- Job: the sealing edge of a vacuum cup that picks cartons, blister packs and bottles. It must bed on the goods before the folds above it close.
- Datum: the goods' face, z = 0, on the cup's axis.
- Neighbour: a TPU bellows of 60 Shore A with 0.7 mm fold walls. It ends in a tongue of 13.5 mm outside diameter, from z = 1.56 to 2.5 mm. Above that is a shoulder facing down at z = 2.5, from 13.5 to 14.9 mm diameter. The joint is permanent and airtight.
- Goods: rough cardboard, or domes down to 20 mm radius. The clear patch is 24 mm across.
- Load: 11 N pull along the axis, vacuum to -90 kPa.
- Surroundings: 10 to 40 °C, dusty.
- Need: 5,000 a year.

The lip has to bend more easily than 0.7 mm folds of 60 Shore A, yet be thick enough to last on cardboard. A polyurethane-based TPE of 30 Shore A, with about a third of the folds' modulus, allows a 1 mm wall: (0.985/0.7)³ / 3 gives about 0.9 times their bending stiffness.

It is injection moulded straight onto the bellows, because the two grades bond in the melt. The soft rubber surrounds the tongue over 0.94 mm of height, so an 11 N pull puts 11 / (π x 13.5 x 0.94) = 0.28 MPa of shear on the bond.

The rim is 21 mm across and about 21.7 mm pressed flat, which leaves 1.1 mm all round in the patch. The underside rises at 25° from a flat land 0.4 mm wide, and a 20 mm dome follows that slope to within 0.15 mm. The rim's edge is 0.9 mm tall. Six bumps, 1.7 mm wide and 0.4 mm high, stand on the upper face.

CAD program (FreeCAD, mm):

```python
"""Lip. Second shot, of the soft grade."""

import FreeCAD as App
import Part
from FreeCAD import Vector
from math import asin, cos, pi, radians, sin, tan

LIP_D, LIP_RIM, LIP_ANGLE = 21, 0.9, 25
BUMPS, BUMP_CIRCLE, BUMP_D, BUMP_HEIGHT = 6, 18.3, 1.7, 0.4
SEAM_Z = 2.5  # where the soft lip meets the firm bellows
CREST_D, BEAD_R = 19.8, 0.6
LOWER_CREST_Z = 5.3
FLANK_ANGLE, LOWER_WAIST_R = 32, 0.9
LIP_LAND = 0.4
TONGUE_D = 13.5  # the bellows laps 1 mm into the lip, so that the bond works in shear
TONGUE_Z = (LIP_D / 2 - LIP_LAND - TONGUE_D / 2) * tan(radians(LIP_ANGLE))


def slope(angle):
    return tan(radians(angle))


def at_radius(point, angle, r):
    """The point at radius r on a slanted line of a section, which runs through point (r, z)."""
    return r, point[1] + (r - point[0]) * slope(angle)


def crossing(a, angle_a, b, angle_b):
    """Where two slanted lines of a section meet."""
    r = (b[1] - a[1] + a[0] * slope(angle_a) - b[0] * slope(angle_b)) / (slope(angle_a) - slope(angle_b))
    return at_radius(a, angle_a, r)


def lip_section():
    """Half section of the lip, from the land up to the seam."""
    rim, land, tongue = (LIP_D / 2, LIP_RIM), (LIP_D / 2 - LIP_LAND, 0), (TONGUE_D / 2, TONGUE_Z)
    low_under = (CREST_D / 2 - BEAD_R, LOWER_CREST_Z - BEAD_R)

    # the lower waist rounds the corner between lip and flank; the seam cuts through it
    corner = crossing(rim, -LIP_ANGLE, low_under, FLANK_ANGLE)
    reach = LOWER_WAIST_R / sin(radians(LIP_ANGLE + FLANK_ANGLE) / 2)
    lean = radians(FLANK_ANGLE - LIP_ANGLE) / 2
    waist_r, waist_z = corner[0] + reach * cos(lean), corner[1] + reach * sin(lean)

    def on_waist(angle):
        return Vector(waist_r + LOWER_WAIST_R * cos(angle), 0, waist_z + LOWER_WAIST_R * sin(angle))

    start = radians(270 - LIP_ANGLE)
    end = pi + asin((waist_z - SEAM_Z) / LOWER_WAIST_R)
    waist = Part.Arc(on_waist(start), on_waist((start + end) / 2), on_waist(end)).toShape()

    outline = Part.makePolygon([
        on_waist(end),
        Vector(TONGUE_D / 2, 0, SEAM_Z),
        Vector(tongue[0], 0, tongue[1]),
        Vector(land[0], 0, land[1]),
        Vector(LIP_D / 2, 0, 0),
        Vector(rim[0], 0, rim[1]),
        on_waist(start),
    ])
    return Part.Face(Part.Wire(outline.Edges + [waist]))


lip = lip_section().revolve(Vector(0, 0, 0), Vector(0, 0, 1), 360)

# bumps: caps that stand square to the cone, rooted in its wall
dome_r = (BUMP_D**2 / 4 + BUMP_HEIGHT**2) / (2 * BUMP_HEIGHT)
_, bump_z = at_radius((LIP_D / 2, LIP_RIM), -LIP_ANGLE, BUMP_CIRCLE / 2)
bumps = []
for i in range(BUMPS):
    around = radians(-90 + i * 360 / BUMPS)
    out = Vector(cos(around), sin(around), 0)
    square = out * sin(radians(LIP_ANGLE)) + Vector(0, 0, cos(radians(LIP_ANGLE)))
    centre = out * (BUMP_CIRCLE / 2) + Vector(0, 0, bump_z) + square * (BUMP_HEIGHT - dome_r)
    bumps.append(Part.makeSphere(dome_r, centre, square, 20, 90, 360))

result = lip.multiFuse(bumps).removeSplitter()
Part.show(result)
```
